Loads on a truck's forks may lean back toward the mast, so a frame must stop them. It mounts on the ends of the fork carriage's plate.

- The plate is 780 long and 30 thick. Each end has M12 threads 53.5 and 346.5 above its lower edge, 17 from its rear face.
- Hold back loads up to 800 above that lower edge.
- Stay behind the load's face, which is 70 ahead of the plate's rear face.
- Near the floor it passes between legs 840 apart, whose wheel axles' ends stand 6.6 further in on each side.
- A cross bar and four uprights will be welded inside it.
- The forks tilt back 5° with 1,000 kg; assume the whole push comes at the frame's top.
- One per truck, 100 a year.

An upside-down U from one length of flat bar needs no corner joints. The bar is 50 × 10 mm S235, bent the easy way, across its thickness, with a 15 mm inside radius. It stands with its 50 mm depth toward the load.

Tilted back 5°, the load pushes with 1,000 × 9.81 × sin 5° = 855 N. Shared by two sides, 512 mm above the upper screws, that is 219 Nm on a modulus of 4.2 cm³, or 53 MPa.

The sides fit against the plate's ends, so the frame is 800 mm wide and keeps 20 mm from each leg and 13 mm from the axles' ends. The heads of M12 cap screws stand out 12 mm, which leaves 8 mm to each leg but only 1.4 mm sideways to the axles' ends. With the forks right down, the lower heads pass barely 3 mm above the axles, too close for welded parts. Use M12 button head screws instead: their heads are 6.6 mm high and leave 6.8 mm to the axles' ends. It rises about 860 mm above the plate's lower edge. Its front is 42 mm ahead of the plate's rear face, well behind the load. Each side has two 13.5 mm holes for the M12 screws and a 9 mm hole near its foot.

CAD program (OpenSCAD, mm):

```openscad
/*
Backrest frame.

X runs across the truck, Y up and Z toward the load. The plate's lower edge lies at y = 168.5 and its rear face at z = -17.
*/

$fn = 96;

APRON_HALF = 390;
REST_W = 50;
REST_T = 10;
REST_Z = 160;
REST_TOP = 1027;
REST_R = 20;
REST_SCREW_Z = [222, 515];
REST_HOLE_Z = 176;
CLEAR_8 = 9;
CLEAR_12 = 13.5;
SIDES = [1, -1];  // left, right
eps = 0.1;

half = APRON_HALF + REST_T;

// A flat-bottomed outline with rounded upper corners, symmetric about the Y axis.
module arch(half, bottom, top, r) {
    hull() {
        for (s = SIDES)
            translate([s * (half - r), top - r])
                circle(r);
        translate([-half, bottom])
            square([2 * half, 1]);
    }
}

// The section of the bent strip, open at the bottom.
module section() {
    difference() {
        arch(half, REST_Z, REST_TOP, REST_R + REST_T / 2);
        arch(half - REST_T, REST_Z - eps, REST_TOP - REST_T, REST_R - REST_T / 2);
    }
}

// A hole across both legs at height y.
module bore(d, y) {
    translate([0, y, 0])
        rotate([0, 90, 0])
            cylinder(d = d, h = 2 * (half + eps), center = true);
}

difference() {
    linear_extrude(height = REST_W, center = true)
        section();
    for (y = REST_SCREW_Z)
        bore(CLEAR_12, y);
    bore(CLEAR_8, REST_HOLE_Z);
}
```
